The service hatch on top of a robot is screwed down all round. Along its sides the screws find the frame's walls; at each end there is nothing under the middle screw, and this part must provide it.

Requirements, from the screw's axis and the top of the frame:
- Span between two sheet walls, inner faces 177.6 mm apart. Each wall has a 4.1 mm hole 15 below the top, in line with the screw.
- Take an M4 screw from above, midway between the walls, with no spanner underneath.
- Lie flush with the frame's top, under the body's plastic skin, which the screw clamps against it.
- Stay out of the hatch opening, whose edge is 17 from the screw's axis.
- The gasket needs 220 N over eight screws, about 28 N here. The payload goes mainly to the side walls.
- 50 a year, two in each robot.

With 28 N to hold, a strip of the frame's own 1.2 mm 5052 sheet is enough. The screw pulls the strip up against the skin above it, so the clamping force closes within that stack and hardly bends the bar.

It is laser-cut 30 mm wide and bent down at both ends. Half the width is 15 mm, which keeps it 2 mm back from the hatch opening.

The ends drop 24 mm. This puts the rivet hole, 15 below the top, 9 mm from the edge, over twice the diameter of a 4 mm rivet. One rivet at each end fixes the bar, and its wide flange lies flat on the wall.

A 5.4 mm hole in the middle takes a clinch nut M4, since 1.2 mm of sheet holds no useful thread. Bar and nut go in as one piece.

CAD program (build123d, mm):

```python
"""Deck bar."""

from build123d import *

SHEET = 1.2
BEND_R = 1.2
FRAME_X = 90
INNER_X = FRAME_X - SHEET
RIVET_HOLE = 4.1
CLINCH_HOLE = 5.4  # for self-clinching nuts M4
BAR_W, BAR_DROP = 30, 24
SKIN = 2.2
DECK_Z = 635
TRAY_Z = DECK_Z - SHEET
FRAME_TOP = TRAY_Z - SKIN
DOWN = (Align.CENTER, Align.CENTER, Align.MAX)


def face_at(origin, out):
    """A plane on a face, z pointing out of the metal."""
    return Plane(origin=origin, z_dir=out)


def hole(origin, out, d, depth, lead=0.0):
    with Locations(face_at(origin, out)):
        Cylinder(d / 2, depth, align=DOWN, mode=Mode.SUBTRACT)
        if lead:
            Cone(d / 2, d / 2 + lead, lead, align=DOWN, mode=Mode.SUBTRACT)


def folded(points):
    """The section of a bent sheet, along the middle of its thickness."""
    with BuildSketch() as section:
        with BuildLine():
            FilletPolyline(*points, radius=BEND_R + SHEET / 2)
        trace(line_width=SHEET)
    return section.sketch


BAR_RIVET_Z = FRAME_TOP - BAR_DROP + 9

x, z = INNER_X - SHEET / 2, -SHEET / 2
with BuildPart() as bar:
    with BuildSketch(Plane.XZ):
        add(folded([(-x, -BAR_DROP), (-x, z), (x, z), (x, -BAR_DROP)]))
    extrude(amount=BAR_W / 2, both=True)
    hole((0, 0, 0), (0, 0, 1), CLINCH_HOLE, SHEET)
    hole((FRAME_X, 0, BAR_RIVET_Z - FRAME_TOP), (1, 0, 0), RIVET_HOLE, 2 * FRAME_X)

result = bar.part
```
